A robot's gear motor hangs on a thin upright plate, and its belt pulls it toward the wheel with up to 90 N at stall. This part stiffens the plate beside the motor and carries a cable guide. From the motor's axis, counting toward the wheel and upward, a neighbouring part begins at 55.5 mm; the plate has two M4 holes at 25 mm, 18 mm apart and centred 14.75 mm below the axis. The plate reaches from 48 mm below the axis to 18.5 mm above it. The motor, 36.8 mm across, lies on the same side of the plate as this part. On two of the four drives a cable guide is fixed with one M4 screw, 39.5 mm along and 10.5 mm above the axis. The year's need is four, two for each hand.

An L section suits both tasks: its deep head stiffens the plate, and its flat leg carries the cable guide. I saw 66.5 mm lengths from 6063-T6 profile, 35 x 18 x 1.5 mm, which matches the plate's height.

The head starts 20.5 mm from the motor's axis and clears the motor by 2.1 mm. From there the 35 mm section ends 55.5 mm out, where the neighbouring part begins. It doesn't brace against that part; the belt's pull stays in the plate.

The two holes across the head are 5.5 mm, wide enough for a sleeve round each M4 bolt. Without sleeves, the bolts would squeeze the hollow head.

There are two 4.5 mm guide holes, 25.25 mm above and below mid-length, though a guide needs only one. The part is turned end for end to serve the other hand, and one of the holes then always lies at the right height.

CAD program (CadQuery, mm):

```python
"""Holder post.

x runs toward the wheel from the head's slotted face, 20.5 mm from the motor's axis; y runs from the leg's outside,
which lies against the plate, across the head; z runs along the length, with z = 0 at mid-length, 14.75 mm below the motor's axis.
"""

import cadquery as cq

LEG, HEAD, HEAD_DEPTH, WALL = 35, 18, 9, 1.5
POST_WIDTH = HEAD + WALL  # two lengths nested into a box
SLOT_AT, SLOT_MOUTH = POST_WIDTH / 2, 5.5
SLOT_ROOM = 8.4  # takes M5 slot nuts of 8 x 4 with a spring ball
M4_HOLE = 4.5
SLEEVE_HOLE = 5.5
BOTTOM = 26
POST_FOOT = BOTTOM + WALL
HOLDER_TOP = 94
HOLDER_BOLT_SPACING = 18
HOLDER_MIDDLE = (POST_FOOT + HOLDER_TOP) / 2
GUIDE_AT = 19
GUIDE_SCREW_Z = HOLDER_TOP - 8


def slot_side(side, edge):
    """One rib and its lip, from the mouth round to the web."""
    mouth, room = SLOT_AT + side * SLOT_MOUTH / 2, SLOT_AT + side * SLOT_ROOM / 2
    rib, web = room + side * WALL, HEAD_DEPTH - WALL
    return [(web, room), (WALL, room), (WALL, mouth), (0, mouth), (0, edge), (WALL, edge), (WALL, rib), (web, rib), (web, edge)]


SECTION = [*slot_side(-1, 0), (LEG, 0), (LEG, WALL), (HEAD_DEPTH, WALL), (HEAD_DEPTH, HEAD), *slot_side(1, HEAD)[::-1]]

bolt_holes = (
    cq.Workplane("XZ")
    .pushPoints([(HEAD_DEPTH / 2, s * HOLDER_BOLT_SPACING / 2) for s in (-1, 1)])
    .circle(SLEEVE_HOLE / 2)
    .extrude(-HEAD)
)
guide_holes = (
    cq.Workplane("XZ")
    .pushPoints([(GUIDE_AT, s * (GUIDE_SCREW_Z - HOLDER_MIDDLE)) for s in (-1, 1)])
    .circle(M4_HOLE / 2)
    .extrude(-HEAD)
)

result = (
    cq.Workplane("XY")
    .polyline(SECTION)
    .close()
    .extrude((HOLDER_TOP - POST_FOOT) / 2, both=True)
    .cut(bolt_holes)
    .cut(guide_holes)
)
```
